A gearbox hangs on a cart's axle. Its torque arm is held between two rubber rings, and this part is the fixed abutment above them.

- Above: a beam's lower flange, 80 wide, its underside 240.5 over the arm's mid-plane.
- Below: the upper ring, 60 outside and 22 inside, its top face 37 over the same plane.
- An M16 bolt comes up through arm, rings and an inner sleeve, reaches 30 into this part and clamps the sleeve against it at 80 N m.
- The arm pushes and pulls with up to 3 kN, reversing with travel.
- Dust and some rain. 60 a year.

The gap to bridge is 240.5 - 37 = 203.5, and the load runs straight along it. A plain post does that: a length of 60 round bar in S235, sawn and welded to the beam.

Strength doesn't set the diameter, since 3 kN gives about 1 MPa. The rubber does: at 60 the ring is backed over its whole face. On the 80 flange that leaves 10 each side for a weld all round.

The lower end has a blind M16 thread, 38 deep in a 46 hole. The bolt's 30 never reaches the end, so it clamps the sleeve and doesn't bottom. A bent plate bracket would need several cuts and welds for the same job.

CAD program (CadQuery, mm):

```python
"""Torque bracket. A post under the cross beam; the upper rubber of the torque arm bears on z = 0."""

import cadquery as cq

PLATE = 9.53
FLANGE_D = 340
AXLE_Z = FLANGE_D / 2
DECK_Z = 630
UNDER_DECK = DECK_Z - PLATE
CROSS_H = 200
CROSS_FLANGE = (80, 10)
ARM_T = 20
TORQUE_BUFFER_D = 60
TORQUE_BUFFER_H = 30
TORQUE_PRELOAD = 3
TORQUE_STACK = ARM_T + 2 * (TORQUE_BUFFER_H - TORQUE_PRELOAD)
TORQUE_TAP = 38
TORQUE_DRILL = 46
CROSS_FLANGE_Z = UNDER_DECK - CROSS_H - CROSS_FLANGE[1]
TORQUE_BRACKET_L = CROSS_FLANGE_Z - AXLE_Z - TORQUE_STACK / 2

post = (
    cq.Workplane("XY")
    .circle(TORQUE_BUFFER_D / 2)
    .extrude(TORQUE_BRACKET_L)
    .faces("<Z")
    .workplane()
    .hole(16, TORQUE_TAP)
    .faces("<Z")
    .workplane()
    .hole(14, TORQUE_DRILL)
)

result = post
```
